This part joins a bought swivel castor to a robot's frame, which ends short of the place where the castor must stand. Distances across are from the robot's middle.

- Frame side: the open lower end of a 40 mm square steel post, 2 mm wall, centred at 330 mm, 110 mm above the floor. Water must be able to leave the post.
- Castor side: swivel axis at 385 mm, plate top 100 mm above the floor. The plate is 67 mm across and 77 mm along the robot, 2.5 mm thick, with four 8.2 mm holes at 51.5 × 61.5 mm.
- The wheel touches the floor 30 mm from the swivel axis, in any direction, and carries up to 1 kN.
- A cover leaves an opening 98 mm long, centred on the axis.
- Wet concrete; 60 a year.

The two heights leave exactly 10 mm, so a flat plate does the job: S235, laser-cut, 119 × 86 mm. It runs from 304 to 423 mm, which leaves 6 mm inside the post for a weld and covers the whole castor plate.

The worst case is the wheel turned outward, touching at 415 mm. At the inner screw holes, 56 mm away, 1 kN gives 56,000 N mm on (86 − 16) × 10²/6 = 1,167 mm³, or 48 MPa.

Four M8 threads in the plate take the castor's screws from below, so no nuts are needed where the post would block a spanner. A 20 mm hole under the post vents it during welding and drains it afterwards. The corners are rounded to 12 mm because the outer end sticks out past the cover.

The part in FreeCAD (millimetres):

```python
"""Castor pad. An outrigger under its post, about the castor's axis."""

import FreeCAD as App
import Part
from FreeCAD import Vector

TUBE = 40
PLATE = 10
CASTOR_HOLES = (51.5, 61.5)
CASTOR_X = 385
CASTOR_POST_X, CASTOR_PAD_XS, CASTOR_PAD_W = 330, (304, 423), 86

inner, outer = CASTOR_PAD_XS
pad = Part.makeBox(outer - inner, CASTOR_PAD_W, PLATE,
                   Vector(inner - CASTOR_X, -CASTOR_PAD_W / 2, 0))
corners = [e for e in pad.Edges if abs(e.CenterOfMass.z - PLATE / 2) < 1e-6]
pad = pad.makeFillet(12, corners)

holes = [
    Part.makeCylinder(8 / 2, PLATE, Vector(x * CASTOR_HOLES[0] / 2, y * CASTOR_HOLES[1] / 2, 0))  # M8
    for x in (-1, 1)
    for y in (-1, 1)
]
holes.append(Part.makeCylinder(TUBE / 4, PLATE, Vector(CASTOR_POST_X - CASTOR_X, 0, 0)))  # vents and drains the post
pad = pad.cut(holes)

result = pad
Part.show(result)
```
